A spring balancer on a welding robot has an opening in the rear of its iron can. Close it against spatter and fingers.

Measured from the centre of the opening:
- the opening is 76 across, in a flat face that reaches to radius 66;
- four M6 threads lie on radius 52, at 45°;
- two M12 jacking holes lie on the same radius, at 0° and 180°, and must be covered too;
- the moving rod inside comes within 5 mm of the plane of that face.

There is no pressure and no load beyond a knock. The cover comes off whenever the balancer is jacked. 3,000 a year.

A flat disc is enough. The rod stops 5 mm short of the face, so nothing may dish inward, and the flat face needs no rim to seat on.

I cut it by laser from 3 mm DC01 and paint it; at this volume the outline needs no press tool. The disc is 128 across. That stays 2 mm inside the edge of the can's face and reaches 6 mm past the jacking holes. Four 6.6 mm holes take the M6 screws. It has no gasket, because it only has to keep spatter and fingers out.

The part in CadQuery (millimetres):

```python
"""Balancer cover."""

import cadquery as cq

CLEARANCE = {4: 4.5, 5: 5.5, 6: 6.6, 8: 9, 10: 11, 12: 13.5, 16: 17.5, 20: 24}
PLATE_SHEET = 3

result = (
    cq.Workplane("XY")
    .circle(64)
    .polarArray(52, 45, 360, 4)
    .circle(CLEARANCE[6] / 2)
    .extrude(PLATE_SHEET)
)
```
